- Joins a piston rod and two guide rods into one slide, and carries the customer's tool.
- Datum: the tool face and the piston axis.
- Tool: two M3 screws, 11 mm apart.
- Piston rod: 3.97 mm, on the axis, its end 4.3 behind the tool face. Held by an M2.5 × 12 screw, head 4.5 × 1.85.
- Guide rods: 5.97 mm, 11.5 to each side, ends also at 4.3. Each held by an M4 × 8 screw, head 7 × 2.8.
- The rods run in fixed bushes and must not be forced sideways by this part.
- The cylinder's front face is 6 behind the tool face, and the slide can overrun by 0.7. The machine's surface is 7 below the axis.
- Loads: 63 N push, 430 N at the stops. Screw preload up to 1,360 N at the centre.
- -10 to +60 °C; 10,000 a year.

A flat bar of 6061-T6, 32 × 10 × 5 mm, is milled from both faces and anodised. The 5 mm thickness leaves 1 mm to the cylinder, more than the overrun.

With 430 N at the centre and the tool at ±5.5 mm, the bending moment is 215 × 5.5 = 1,180 N mm. The 5 mm of metal beside the centre screw head takes it at about 57 MPa.

The recesses for the rod ends are 0.7 mm deep. At 6.1 and 4.3 mm they are wider than the rods, so the bushes set the alignment before the screws clamp. The centre rod's end presses on 5.4 mm², about 250 MPa at full preload. A rearward stop adds up to 79 MPa, so the contact may settle slightly.

All heads sit below the tool face. A central pad 14.8 mm wide stands 0.15 mm proud of the ends, so the tool bears on the pad only.

The model, in CadQuery:

```python
"""Yoke. Rear face on z = 0, tool face up."""

import cadquery as cq

GUIDE_PITCH = 23  # between the guide rods' axes
M3 = 3
SINK = {M3: 3.6}
EDGE = 0.2
SEAT_LEAD = 0.3
YOKE_W, YOKE_H, YOKE_T = 32, 10, 5
YOKE_CORNER, YOKE_FRONT_EDGE = 0.5, 0.35
TOOL_PAD_W, TOOL_PAD_H = 14.8, 0.15
TOOL_PITCH = 11  # two M3 threads for the tool
GUIDE_SINK_D, GUIDE_SINK_DEPTH, GUIDE_HOLE_D = 7.5, 3, 4.3
ROD_SINK_D, ROD_SINK_DEPTH, ROD_HOLE_D = 5, 2, 2.7
RECESS_DEPTH, GUIDE_RECESS_D, ROD_RECESS_D = 0.7, 6.1, 4.3  # with play, so that the bearings align the rods before the screws are tightened
GUIDE_XS = (-GUIDE_PITCH / 2, GUIDE_PITCH / 2)
TOOL_XS = (-TOOL_PITCH / 2, TOOL_PITCH / 2)

end_z = YOKE_T - TOOL_PAD_H
end_w = (YOKE_W - TOOL_PAD_W) / 2
end_x = (TOOL_PAD_W + end_w) / 2
guide_points = [(x, 0) for x in GUIDE_XS]
tool_points = [(x, 0) for x in TOOL_XS]

rear = cq.Workplane("XY")
ends = cq.Workplane("XY", origin=(0, 0, end_z))
front = cq.Workplane("XY", origin=(0, 0, YOKE_T))

yoke = (
    cq.Workplane("XY")
    .rect(YOKE_W, YOKE_H)
    .extrude(YOKE_T)
    .edges("|Z")
    .chamfer(YOKE_CORNER)
    .faces(">Z")
    .edges()
    .chamfer(YOKE_FRONT_EDGE)
    .faces("<Z")
    .edges()
    .chamfer(EDGE)
)

# the ends stand back, so that the tool bears on the pad only
yoke = (
    yoke.copyWorkplane(ends)
    .pushPoints([(-end_x, 0), (end_x, 0)])
    .rect(end_w, YOKE_H)
    .cutBlind(TOOL_PAD_H)
)

yoke = (
    yoke.copyWorkplane(ends)
    .pushPoints(guide_points)
    .cskHole(GUIDE_SINK_D, GUIDE_SINK_D + 2 * EDGE, 90, depth=GUIDE_SINK_DEPTH - TOOL_PAD_H)
    .pushPoints(guide_points)
    .hole(GUIDE_HOLE_D)
)
yoke = (
    yoke.copyWorkplane(front)
    .pushPoints([(0, 0)])
    .cskHole(ROD_SINK_D, ROD_SINK_D + 2 * EDGE, 90, depth=ROD_SINK_DEPTH)
    .pushPoints([(0, 0)])
    .hole(ROD_HOLE_D)
)

# recesses for the rod ends
yoke = (
    yoke.copyWorkplane(rear)
    .pushPoints(guide_points)
    .circle(GUIDE_RECESS_D / 2)
    .pushPoints([(0, 0)])
    .circle(ROD_RECESS_D / 2)
    .cutBlind(RECESS_DEPTH)
    .faces("<Z")
    .edges("%CIRCLE")
    .chamfer(SEAT_LEAD)
)

yoke = (
    yoke.copyWorkplane(front)
    .pushPoints(tool_points)
    .cskHole(M3, SINK[M3], 90)
)

result = yoke
```
